A spring-less check valve in a pump head needs something to keep its poppet upright and to end its lift at 7 mm. Heights are from the top face of the valve seat.

The seat offers a round neck, 38 mm across, from −7.3 mm to 0. A 3 mm O-ring lies directly below it, and your part must keep that ring from climbing. The poppet is 34 mm across, and its top is at 2.2 mm when shut. Its stem, 8 mm across and cross-shaped, then reaches 17.2 mm. Four wings under the poppet run in the seat's throat, with 0.3 to 0.4 mm a side at −6.2 mm.

The chamber round all this has a 44 mm bore and a roof at 17.5 mm, with a 4 × 4 mm bevel in the corner. The outlet, 30.75 mm wide, leaves through the middle of the roof.

Water with fine sand flows upward at 30 l/min. The only load is the light plastic poppet, which knocks against its stop at each start. Plan for 20,000 a year.

A cage does both jobs: a ring on the seat's neck, three legs past the poppet, and a hub over the stem. It is injection moulded in glass-filled polypropylene, which stays stiff and keeps its size in water.

The ring is 0.03 to 0.04 mm a side tighter than the neck, so it presses on. If that grip ever slackens, the roof is only 0.3 mm above the cage and keeps it on. The ring's lower end closes the O-ring's groove.

The hub's underside is at 9.2 mm, 7 mm above the shut poppet. Its 8.8 mm bore leaves 0.4 mm a side round the stem, so sand can pass. Alone, its 8 mm length would let the stem lean about 6 degrees (0.8 mm in 8 mm). The wings in the throat, 15 mm below the hub, hold the poppet's other end, and together they keep it upright to within a few degrees.

Legs and arms are only 2.8 mm wide. Under the outlet they and the hub leave about 520 mm², where 30 l/min flows at 1 m/s. The legs lean inward by just over 3 degrees, because the mould halves shut along their inner faces. That avoids slides.

The part in OpenSCAD (millimetres):

```openscad
// Valve guide. A cage on the seat's neck, backed by the chamber's roof; its hub guides the poppet's stem and ends its lift.

$fn = 180;

DRAFT = 0.75;
VALVE_BORE_R = 22;
POPPET_WALL = 2.2;
STEM_R = 4;
LIFT = 7;
GUIDE_R = 19;
GUIDE_GRIP = 7.3;
GUIDE_L = 8;
CAGE_R = VALVE_BORE_R - 0.6;  // leaves room for the gate's scar on the valve guide
GUIDE_Z = POPPET_WALL + LIFT;

r = CAGE_R;
bore = STEM_R + 0.4;
top = GUIDE_Z + GUIDE_L;
eps = 0.01;

// The inside of the guide's arms and legs; the legs lean over 3 degrees, as the mould's halves shut along them.
guide_outline = [[0, GUIDE_Z], [GUIDE_R - 0.7, GUIDE_Z], [GUIDE_R - 0.1, -1]];

// Upright slab for one arm and its leg, drafted on all sides.
module arm(length = r, width = 2.8) {
    height = top + 1 + 2 * eps;
    inset = height * tan(DRAFT);
    translate([bore + 1 + length / 2, 0, -1 - eps])
        linear_extrude(height = height, scale = [1 - 2 * inset / length, 1 - 2 * inset / width])
            square([length, width], center = true);
}

// Arms and legs, on the ring that grips the neck.
module cage() {
    intersection() {
        rotate_extrude()
            polygon(concat(guide_outline, [
                [GUIDE_R - 0.04, 0.8 - GUIDE_GRIP], [GUIDE_R + 0.3, -GUIDE_GRIP], [r, -GUIDE_GRIP],
                [r - 0.1, -1], [r - 0.25, top - 3.5], [r - 4, top], [0, top]
            ]));
        union() {
            for (a = [0, 120, 240])
                rotate([0, 0, a]) arm();
            // the ring stays whole below the legs
            translate([0, 0, -GUIDE_GRIP - 1])
                cylinder(r = r + 1, h = GUIDE_GRIP);
        }
    }
}

module hub() {
    rotate_extrude()
        polygon([[bore, GUIDE_Z], [bore + 2.5, GUIDE_Z], [bore + 2.4, top], [bore + 0.1, top]]);
}

union() {
    cage();
    hub();
}
```
